We need the soft liner between a right hand without fingers and the stiff frame of its prosthesis, 50 a year. Measure x from the knuckle line, negative toward the wrist. The limb form is supplied: it ends at x = -7, is about 91 by 43 mm at x = -52 and 72 by 40 mm at x = -118. The frame ends at x = -118.5 at the latest and can stand up to 3 mm off the limb, more over fittings. The thumb comes out between x = -105 and -45. The frame has an oval palm window from x = -100 to -48, where skin must stay bare.

The liner carries three steel anchors (flange 14 by 0.6 mm, stem 6 by 3.2 mm) at 222 N each, which take the frame's M4 screws at x = -107 on the palm and at x = -65 and -44 on the back, a 24 mm zip tape whose slider plate is 6.4 mm wide, and a webbing tab 20 by 1.5 mm. The wearer pulls it on alone. Expect sweat, daily washing and skin contact all day.

Skin contact, washing and stretch point to silicone. I mould it on a core of the limb's shape, so that the lining is smooth and all fittings cure in.

The plain wall is 1.3 mm, to keep the hand slim. Over anchors, zip and tab it swells outward only, which leaves 1.6 mm of cushion under the middle of each anchor. The tab is buried 20 mm deep in the swollen wall, and a small lobe surrounds it where it comes out.

The cuff runs to x = -129, so the wrist meets silicone and not the frame's edge. The zip opens it from there to x = -64. An 8 mm gap outside leaves the chain free. Inside, the slider's plate runs in a tunnel 9 by 1.1 mm, over two loose 0.6 mm flaps that keep it off the skin.

The palm opening runs from x = -97 to -53, a little inside the frame's window, so that skin meets a soft rim. The free edges are rounded by 0.7 mm on the outside.

Silicone alone would not hold the anchors' load. Three times 222 N is 666 N; even spread over the whole wrist, about 180 mm round and 1.3 mm thick, that is 2.8 MPa, and soft silicone doubles its length at about 1 MPa, so the frame would pull away from the hand. So a woven polyamide fabric 0.3 mm thick, good for 30 N per mm of width, lies in the wall from the cuff to x = -64. It runs round the limb from one edge of the zip tape to the other, and is sewn to the tape beside the tunnel. On the 156 mm of wrist that the tape leaves, 666 N is 4.3 N per mm.

The fabric reaches 5 mm past each anchor's flange, and ahead of x = -64 it does so in tongues 25 mm wide. It lies on the flange's outer face, round the stem, so the cushion under the middle stays 1.6 mm. The 19 mm of fabric beside the stem hold 570 N against the anchor's 222 N. Two stitches in each of the flange's eight holes, of thread good for 40 N, hold 640 N. I ask the anchors' designer to round the edges of these holes by 0.15 mm, so that they don't cut the thread.

The fabric is primed for silicone, and sewn to the anchors and the tape before moulding. A first coat of 0.5 mm on the core keeps it off the skin, and 0.5 mm covers it outside, so the plain wall stays 1.3 mm. It ends 3 mm short of the cuff's edge and of both openings, whose rims stay soft. It hardly stretches, but the open zip parts every ring of it, so the hand still goes in.

The part in build123d (millimetres):

```python
"""Right socket."""

import cmath
import math
from bisect import bisect
from collections import namedtuple
from functools import cache
from build123d import *

Size = namedtuple("Size", "mark first middle tip plate_end pivot_x heel_z button_length band_start ring_flap ring_end pad_length ports")
SIZE_105 = Size(105, 48, 28.5, 28.5, 23.6, 26.2, 3.9, 12.6, 23.4, 7.3, 21.2, 21, 3)
SIZE_100 = Size(100, 46, 27, 27, 22.2, 25, 4, 12.2, 22.2, 7.3, 20.7, 20.5, 2)
SIZE_90 = Size(90, 41, 24.5, 24.5, 20.9, 23.4, 4.15, 9, 21.4, 10, 18.6, 18.5, 2)
PLAY = 0.1  # between faces that slide
LEAD_IN = 0.3  # on turned stems
Hand = namedtuple("Hand", "name side at turn web_fill rows knuckles")
RIGHT = Hand("Right", 1, (47, 18.5, 43.9), (-90, -10.3, -1), 0, (
    (-138, -26, 47, -14.5, 30.5, 2.1, -9, 13), (-118, -31.5, 48.5, -20.5, 28.5, 2.2, -7.5, 4.5), (-98, -31, 55, -24, 33, 2.4, -9, 1),
    (-75, -35, 58, -25, 33, 2.5, -6, 2), (-52, -42, 58, -21, 33, 2.7, -2, 3), (-32, -44, 57, -17, 28, 3.1, 0, 3),
    (-16, -46, 54, -16, 22, 3.7, 0, 2), (-4, -48, 51, -15, 18, 4.5, 0, 1)), (
    (SIZE_105, (-2.2, 36.6, -0.6), (2, -4.5, -1)), (SIZE_105, (1.4, 10.5, -0.2), (-1, -4.5, 0)),
    (SIZE_100, (1.2, -13.1, -0.3), (-5, -4.5, 2)), (SIZE_90, (0, -34.6, 1), (-10.5, -7.5, 2.5))))
FRAME_WALL, SOCKET_GAP, SOCKET_WALL = 2.5, 0.1, 1.3  # where they are thinnest; the socket's wall has 0.3 of woven fabric in its middle
SOCKET_EDGE = 0.7
THICK_PLACES = ((-45, 103, 38, 4.6), (-80, 156, 28, 1), (-67, 229, 42, 1.6), (-106, 244, 36, 1.1), (-52, 24, 34, 0.9))
ARC = 0.7  # round the frame to a degree
CUFF_X = -129
ROOM_END = -5.5
ROOM_EDGE = 9
SOCKET_WINDOW = ((-97, 223), (-92, 235), (-84, 244), (-73, 248), (-63, 245), (-56, 238), (-53, 227), (-57, 217), (-67, 212), (-80, 210), (-92, 212))
THUMB_HOLE = ((-108, 306), (-109, 323), (-104, 343), (-90, 356), (-72, 358), (-56, 345), (-45, 326), (-41, 313), (-42, 301),
              (-47, 289), (-56, 281), (-68, 278), (-83, 278), (-94, 281), (-103, 291))
FRAME_SCREWS = ((-107, 246), (-44, 65), (-65, 130))
ANCHOR_D, ANCHOR_TOP, ANCHOR_LENGTH, FLANGE_D, FLANGE_T = 6, 2.4, 3.2, 14, 0.6
FLANGE_HOLES, FLANGE_HOLE_D, FLANGE_CIRCLE, FLANGE_EDGE = 8, 2.4, 10, 0.4  # the silicone cures through the flange, and stitches hold the wall's fabric to it
COVER, CUSHION = 0.7, 1.6  # silicone over tab and zip, and between each anchor and the skin
SWELL_REACH, ZIP_REACH, TAB_SWELL = 16, 13, 2.5  # the wall swells outward round them, and the lining stays smooth
ZIP_LINE = ((-129, 74), (-107, 66), (-89, 58), (-76, 49), (-64, 41))
ZIP_GAP = 8
TUNNEL_W, TUNNEL_H, FLAP_T, ZIP_SLIT = 9, 1.1, 0.6, 1  # the slider's lower plate runs in a tunnel, over two loose flaps that keep it off the skin
ZIP_W, ZIP_TAPE_T, ZIP_ENDS = 24, 0.5, (-127.5, -58)
TAB_W, TAB_T, TAB_LENGTHS, TAB_LAP, TAB_ANGLE = 20, 1.5, (30, 26), 20, 276
TAB_TAPER = (10, 5)
LOBE_LENGTH, LOBE_FLARE, LOBE_ROOT = 2, 3.5, 6


def polar(radius, angle):
    return cmath.rect(radius, math.radians(angle))


def xz(point):
    return point.real, point.imag


def blend(rows, x):
    """The row at x, on curves that pass through the given rows and never overshoot them."""
    k = min(max(bisect([row[0] for row in rows], x) - 1, 0), len(rows) - 2)

    def slope(i, column):
        rates = [(rows[j + 1][column] - rows[j][column]) / (rows[j + 1][0] - rows[j][0]) for j in (max(i - 1, 0), min(i, len(rows) - 2))]
        return 2 * rates[0] * rates[1] / sum(rates) if rates[0] * rates[1] > 0 else 0

    step = rows[k + 1][0] - rows[k][0]
    t = (x - rows[k][0]) / step
    return [(1 + 2 * t) * (1 - t) ** 2 * rows[k][c] + t * t * (3 - 2 * t) * rows[k + 1][c]
            + step * t * (1 - t) * ((1 - t) * slope(k, c) - t * slope(k + 1, c)) for c in range(1, len(rows[0]))]


def spaced(start, end, count):
    return [start + (end - start) * k / count for k in range(count + 1)]


def oval(angle, fullness):
    c, s = xz(polar(1, angle))
    reach = (abs(c) ** fullness + abs(s) ** fullness) ** (-1 / fullness)
    return reach * c, reach * s


def hoop(points):
    return Wire([Edge.make_spline(points, periodic=True, parameters=list(range(len(points) + 1)))])


def outline(*points):
    """A flat polygon; each corner is x + y * 1j."""
    corners = [xz(complex(point)) for point in points]
    if sum(a[0] * b[1] - a[1] * b[0] for a, b in zip(corners, corners[1:] + corners[:1])) < 0:
        corners.reverse()
    with BuildSketch() as sketch:
        Polygon(*corners, align=None)
    return sketch.sketch


def flat_rims(piece):
    return [edge for side in piece.faces().filter_by(Plane.XY) for edge in side.outer_wire().edges()]


DOWN = (Align.CENTER, Align.CENTER, Align.MAX)
UP = (Align.CENTER, Align.CENTER, Align.MIN)


@cache
def spot(hand, x, angle, depth=0):
    """The point of the frame's outside, before it swells, at a place, or that deep under it. Angles: 0 at the thumb's side, 90 on the back, 270 on the palm."""
    *edges, fullness, twist, arch = blend(hand.rows, x)
    ahead, behind = blend(hand.rows, x + 0.5), blend(hand.rows, x - 0.5)
    y0, y1, z0, z1 = (edge + depth * math.hypot(1, ahead[k] - behind[k]) * (-1) ** k for k, edge in enumerate(edges))
    u, v = oval(angle, fullness)
    y = (y0 + y1) / 2 + hand.side * u * (y1 - y0) / 2
    out = (2 * y - edges[0] - edges[1]) / (edges[1] - edges[0])
    return Vector(x, y, (z0 + z1) / 2 + v * (z1 - z0) / 2 + twist * out - arch * out ** 2)


def fade(distance, reach):
    return math.cos(math.pi / 2 * min(max(distance / reach, 0), 1)) ** 2


def frame_wall(x, angle):
    return FRAME_WALL + sum(more * fade(math.hypot(x - x0, ARC * math.remainder(angle - angle0, 360)), reach) for x0, angle0, reach, more in THICK_PLACES)


def lining(hand, x, angle):
    return frame_wall(x, angle) + SOCKET_GAP + SOCKET_WALL


@cache
def frame_face(hand, x, angle):
    """It rises over the anchors, the tab and the zip."""
    zip_x, tab_x = min(x, ZIP_LINE[-1][0] - TUNNEL_W / 2), min(x, CUFF_X + TAB_LAP / 2)
    swells = [(place, FLANGE_D / 2, SWELL_REACH, ANCHOR_TOP + ANCHOR_LENGTH + FLANGE_T + CUSHION - lining(hand, *place)) for place in FRAME_SCREWS]
    swells += [((tab_x, TAB_ANGLE), TAB_W / 2, SWELL_REACH, TAB_SWELL),
               ((zip_x, *blend(ZIP_LINE, zip_x)), TUNNEL_W / 2, ZIP_REACH, COVER + ZIP_TAPE_T + TUNNEL_H + FLAP_T - SOCKET_WALL)]
    here = spot(hand, x, angle)
    return -max(height * fade((here - spot(hand, *place)).length - flat, reach) for place, flat, reach, height in swells)


def frame_back(hand, x, angle):
    return frame_face(hand, x, angle) + frame_wall(x, angle)


def socket_face(hand, x, angle):
    return frame_back(hand, x, angle) + SOCKET_GAP


def under(layer, hand, x, angle, depth=0):
    return spot(hand, x, angle, layer(hand, x, angle) + depth)


def seat(hand, x, angle, depth=0):
    """The tangent plane there, with z outward and x toward the fingers."""
    along = spot(hand, x + 1, angle, depth) - spot(hand, x - 1, angle, depth)
    around = spot(hand, x, angle + 1, depth) - spot(hand, x, angle - 1, depth)
    return Plane(spot(hand, x, angle, depth), along, around.cross(along) * hand.side)


def screw_seats(hand):
    return [seat(hand, *place, frame_face(hand, *place)) for place in FRAME_SCREWS]


def hand_section(hand, x, layer, depth=0):
    return hoop([under(layer, hand, x, 15 + 10 * k, depth) for k in range(36)])


@cache
def hand_room(hand, layer, start=-137.5):
    """What lies within that layer, closed behind the knuckles."""
    edge = ROOM_EDGE + FRAME_WALL - layer(hand, ROOM_END, 0)
    sections = [hand_section(hand, x, layer) for x in spaced(start, ROOM_END - ROOM_EDGE - 7, 16) + [ROOM_END - ROOM_EDGE - 3]]
    for c, s in (xz(polar(1, angle)) for angle in (0, 18, 36, 54, 72)):
        sections.append(hand_section(hand, ROOM_END - ROOM_EDGE + edge * s, layer, edge * (1 - c)))
    return Solid.make_loft(sections)


def plug(hand, places, outer=-4, inner=8):
    """A body that passes square through the wall within a closed line of places."""
    x, angle = (sum(column) / len(places) for column in zip(*places))
    rims = [Wire([Edge.make_spline([spot(hand, *place, depth) for place in places], periodic=True, parameters=run(hand, places))]) for depth in (outer, inner)]
    return Solid.make_loft([Vertex(spot(hand, x, angle, outer - 25)), *rims, Vertex(spot(hand, x, angle, inner + 5))], ruled=True)


def run(hand, places):
    points, lengths = [spot(hand, *place) for place in places], [0]
    for a, b in zip(points, points[1:] + points[:1]):
        lengths.append(lengths[-1] + (b - a).length)
    return lengths


def rim_edges(skins):
    """The edges where these skins are trimmed, without their seams and the closed end."""
    return [edge for skin in skins for edge in skin.edges() if edge not in skin.seams and edge.center().X < ROOM_END - ROOM_EDGE]


def tab_place(hand):
    place = CUFF_X + TAB_LAP / 2, TAB_ANGLE
    plane = seat(hand, *place, lining(hand, *place) - COVER - PLAY - TAB_T / 2)
    return Plane(plane.origin, plane.z_dir.cross(Vector(0, 1, 0)), plane.z_dir).location * Pos(-TAB_LAP / 2, 0, -TAB_T / 2)


def tab_root():
    """The corners of the tab's buried end."""
    corners = [complex(TAB_LAP - TAB_TAPER[0], TAB_W / 2), complex(TAB_LAP, TAB_W / 2 - TAB_TAPER[1])]
    return corners + [corner.conjugate() for corner in corners[::-1]]


def tab_lobe(hand):
    """The cuff rises round the tab in a lobe."""
    corners = [complex(-LOBE_LENGTH, TAB_W / 2 + 1.5 * COVER), complex(1, TAB_W / 2 + LOBE_FLARE), complex(LOBE_ROOT, TAB_W / 2 - TAB_TAPER[1])]
    with BuildPart() as lobe:
        with BuildSketch():
            add(outline(*corners, *(corner.conjugate() for corner in corners[::-1])))
            fillet(vertices(), LOBE_LENGTH / 2)
        extrude(amount=TAB_T + 2 * COVER - PLAY, both=True)
        fillet(flat_rims(lobe), COVER - PLAY)
    return tab_place(hand) * lobe.part


def anchor_places(hand):
    return [plane.offset(-ANCHOR_TOP - ANCHOR_LENGTH).location for plane in screw_seats(hand)]


def patch(grid):
    return Face.make_surface_from_array_of_points(grid, tol=0.005)


def slab(outer, inner):
    """A curved layer between two grids of points."""
    skins = [patch(outer), patch(inner)]
    return Solid(Shell(skins + [Face.make_surface_from_curves(a, b) for a, b in zip(*(skin.edges() for skin in skins))])).fix()


def zip_strip(hand, width, outer, inner, ends):
    """A layer along the zip, between two depths under the tape's face."""
    def row(x, depth):
        angle, = blend(ZIP_LINE, x)
        across_zip = zip_seat(hand, x).y_dir.dot(under(socket_face, hand, x, angle + 1) - under(socket_face, hand, x, angle - 1))
        return [under(socket_face, hand, x, angle + turn * width / abs(across_zip), COVER + depth) for turn in spaced(-1, 1, 4 + int(width / 5))]

    return slab(*([row(x, depth) for x in spaced(*ends, 12)] for depth in (outer, inner)))


@cache
def zip_seat(hand, x):
    """The tape's face there, with x along the chain."""
    behind, here, ahead = (under(socket_face, hand, x + step, *blend(ZIP_LINE, x + step), COVER) for step in (-1, 0, 1))
    left, right = (under(socket_face, hand, x, blend(ZIP_LINE, x)[0] + turn, COVER) for turn in (2, -2))
    return Plane(here, ahead - behind, (left - right).cross(ahead - behind) * hand.side)


def zip_tape(hand):
    return zip_strip(hand, ZIP_W, 0, ZIP_TAPE_T, ZIP_ENDS)


@cache
def socket_outside(hand):
    with BuildPart() as outside:
        add(hand_room(hand, socket_face, CUFF_X))
        add([plug(hand, THUMB_HOLE), plug(hand, SOCKET_WINDOW)], mode=Mode.SUBTRACT)
        fillet(rim_edges(outside.faces().sort_by(SortBy.AREA)[-1:]), SOCKET_EDGE)
        add(zip_strip(hand, ZIP_GAP, -3, 0.7 * ZIP_TAPE_T, (CUFF_X - 1, ZIP_LINE[-1][0])), mode=Mode.SUBTRACT)
        add(tab_lobe(hand))
    return outside.part


@cache
def socket_inside(hand):
    """The limb's shape, with a blade of T-section that keeps the slider's tunnel free."""
    floor = ZIP_TAPE_T + TUNNEL_H
    with BuildPart() as blade:
        add(zip_strip(hand, TUNNEL_W, 0.3 * ZIP_TAPE_T, floor, (CUFF_X - 2, ZIP_LINE[-1][0] + 1)))
        add(zip_strip(hand, ZIP_SLIT, floor - TUNNEL_H / 2, floor + 3, (CUFF_X - 1.5, ZIP_LINE[-1][0])))
    with BuildPart() as inside:
        add([blade.part, hand_room(hand, lining)])
    return inside.part


def socket_inserts(hand):
    """The tab and the plugged anchors, where they stand in the mould."""
    return [tab_place(hand) * make_wrist_tab(), *(place * anchor_blank() for place in anchor_places(hand))]


def flange_holes():
    return [xz(polar(FLANGE_CIRCLE / 2, 360 * k / FLANGE_HOLES)) for k in range(FLANGE_HOLES)]


def anchor_blank():
    with BuildPart() as anchor:
        Cylinder(FLANGE_D / 2, FLANGE_T, align=DOWN)
        fillet(anchor.edges().sort_by(Axis.Z)[0], FLANGE_EDGE)
        Cylinder(ANCHOR_D / 2, ANCHOR_LENGTH, align=UP)
        chamfer(anchor.edges().sort_by(Axis.Z)[-1], LEAD_IN)
        with Locations(flange_holes()):
            Hole(FLANGE_HOLE_D / 2)
    return anchor.part


def make_wrist_tab():
    with BuildPart() as tab:
        with BuildSketch():
            add(outline(-TAB_LENGTHS[1] + TAB_W / 2 * 1j, *tab_root(), -TAB_LENGTHS[0] - TAB_W / 2 * 1j))
        extrude(amount=TAB_T)
    return tab.part


hand = RIGHT

with BuildPart() as socket:
    add(socket_outside(hand))
    add(socket_inside(hand), mode=Mode.SUBTRACT)
    add([zip_tape(hand), *socket_inserts(hand)], mode=Mode.SUBTRACT)

result = socket.part
```
